- One of two long members on which a ride-on paddy machine is built.
- Datum: y forward from the rear axle, x from the centreline, z up from the ground.
- Rear end: welded to the front face of an upright post at y = 80.
- Sides: a steering bracket is welded on at x = 150, axle and belt brackets at x = 190.
- Top: seat posts, cross tubes and a tray stand at z = 681.
- Front: rubber engine mounts, 50 mm across, at y = 1,535 and 1,705. An M10 bolt clamps each vertically through the rail.
- The hood limits the front end to y = 1,800.
- Worst load, when the blade's end catches: 1.4 kN m of vertical bending, 0.8 kN m of sideways bending and 15 kN of pull, at the rear end. The engine adds about 25 kg to each rail.
- Wet mud, outdoor storage.
- 120 a year.

The brackets need flat sides 40 mm apart and the posts a flat top, so a rectangular tube is the natural choice. I stand a 60 × 40 × 4 section upright, in S355.

It has a modulus of about 10.3 cm³ upright and 8.15 cm³ sideways, and an area of 6.9 cm². The caught blade gives 136 MPa in vertical bending, about 98 MPa sideways and 22 MPa in tension. Together that is about 256 MPa at one corner, against a yield of 355 MPa.

A 2.5 mm wall would save about 3 kg a rail, but the same sum comes to about 359 MPa, over the yield. The tube's rounded corner takes off only some 20 MPa, which would leave a welded joint no real reserve. A post with a thinner wall than the rail's would give first at the weld, so I ask the post's designer for 4 mm as well. The rear joint still has to be proved by a pull test.

The rail is sawn square at both ends, 1,680 mm long. It starts against the rear post and runs 55 mm past the last engine bolt, which supports the whole mount. Left open, the front end would let wet mud in to rust the rail from inside, so a push-in plug for a 60 × 40 × 4 tube closes it, fitted after painting.

The only machining is two vertical 16 mm holes. They are wider than the M10 bolts so that a welded sleeve can stand in each; without it, tightening would pull the thin walls together. The holes lie near the front end, where bending is small.

CAD program (FreeCAD, mm):

```python
"""Main rail. It lies along z, which is the brief's y, from the rear axle; x points up and y to the machine's right, both from the tube's middle, 651 above the ground."""

import FreeCAD as App
import Part
from FreeCAD import Vector

SIDES = {1: "right", -1: "left"}
ENGINE = (1620, 580)
ENGINE_FEET = 85
RAIL = (60, 40, 4)  # a wall of 2.5 would leave the rear weld no reserve when the blade catches
RAIL_END = 1760  # closed by a push-in plug after painting
DECK_TUBES_Y = (50, 290)
PIVOT_Y = DECK_TUBES_Y[0]


def oblong(w, h, length, start, radius):
    box = Part.makeBox(w, h, length, Vector(-w / 2, -h / 2, start))
    return box.makeFillet(radius, [e for e in box.Edges if e.BoundBox.ZLength > length / 2])


def box_tube(section, length, start=0):
    """A rolled hollow section, its first size along x."""
    w, h, wall = section
    outer = oblong(w, h, length, start, 2 * wall)
    inner = oblong(w - 2 * wall, h - 2 * wall, length, start, wall)
    return outer.cut(inner)


RAIL_START = PIVOT_Y + RAIL[0] / 2


def both(*sizes):
    return [s * size for size in sizes for s in SIDES]


section = RAIL
z0 = RAIL_START
z1 = RAIL_END
through = [(16, ENGINE[0] + y) for y in both(ENGINE_FEET)]

part = box_tube(section, z1 - z0, z0)
for d, z in through:
    part = part.cut(Part.makeCylinder(d / 2, 2 * section[0], Vector(-section[0], 0, z), Vector(1, 0, 0)))

result = part
Part.show(result)
```
